- Seats a drone's motor on its arm. Two stand under each motor, so 320 are needed a year.
- Datum: the arm's axis, with distances along it from the motor's axis.
- The arm is a 30 mm thin-walled laminate tube that ends 27 mm outboard of the motor's axis.
- Above: a flat motor plate, its underside at 18 mm. It has M3 nuts 21 mm to each side of the arm and 19 mm to each side of the motor's axis.
- Below: a matching cap whose faces end 0.5 mm under the datum. M3 screws rise through it to the nuts.
- A cable duct fills the first 13.7 mm on each side of the motor's axis.
- Rotor torque of 2.6 N m about the vertical makes 68 N sideways on each. The lift of 74 N pulls the plate upward.
- Rain and vibration.

A half clamp with a flat top does both jobs: it grips the tube and gives the motor plate its seat. I mill it as a plain prism from 6061. The 30 mm bore fits the tube without point contact, which thin laminate would not forgive.

It is 10 mm thick. Centred on the nuts it runs from 14 to 24 mm, clear of the cable duct and 3 mm inside the tube's end.

The top lies at 18 mm, which leaves 3 mm of metal over the tube. The lower faces stop 0.5 mm above the axis. With the cap that makes a 1 mm gap, so the screws squeeze the tube before the halves can meet.

The width is 52 mm. The two 3.4 mm holes, 42 mm apart, then keep 4.3 mm of metal to the bore and 3.3 mm to the outside.

The model, in build123d:

```python
"""Pod clamp. Drawn with the arm's axis along z and y up; the origin is at mid-thickness, 19 mm from the motor's axis."""

from build123d import *

Y = Vector(0, 1, 0)
Z = Vector(0, 0, 1)
CUT = Mode.SUBTRACT
SIDES = (1, -1)
TAP_DRILL = {2.5: 2.05, 3: 2.5, 4: 3.3, 6: 5}
CLEAR = {2: 2.4, 2.5: 2.9, 3: 3.4, 4: 4.5}
ARM_D = 30
POD_CLAMP = dict(bore=ARM_D, width=52, height=18, thick=10, pitch=42, screw=3)
CLAMP_GAP = 0.5


def at(point, z=Z, x=None):
    return Location(Plane(Vector(point), x_dir=x, z_dir=z))


def rod(d, start, way, length, mode=Mode.ADD):
    with Locations(at(start, way)):
        Cylinder(d / 2, length, align=(Align.CENTER, Align.CENTER, Align.MIN), mode=mode)


def drilled(holes):
    for mouth, way, d, depth, tapped in holes:
        core = TAP_DRILL[d] if tapped else d
        rod(core, mouth, way, depth - 0.3 * core, CUT)
        if tapped:
            rod(d, mouth, way, tapped, CUT)


def clamp_holes(height, pitch, screw, **_):
    return [((s * pitch / 2, height, 0), -Y, CLEAR[screw], height + 2, 0) for s in SIDES]


size = POD_CLAMP

with BuildPart() as half:
    with BuildSketch() as shape:
        with Locations((0, CLAMP_GAP)):
            Rectangle(size["width"], size["height"] - CLAMP_GAP, align=(Align.CENTER, Align.MIN))
        fillet(shape.vertices().group_by(Axis.Y)[-1], 1.5)
        Circle(size["bore"] / 2, mode=CUT)
    extrude(amount=size["thick"] / 2, both=True)
    drilled(clamp_holes(**size))

result = half.part
```
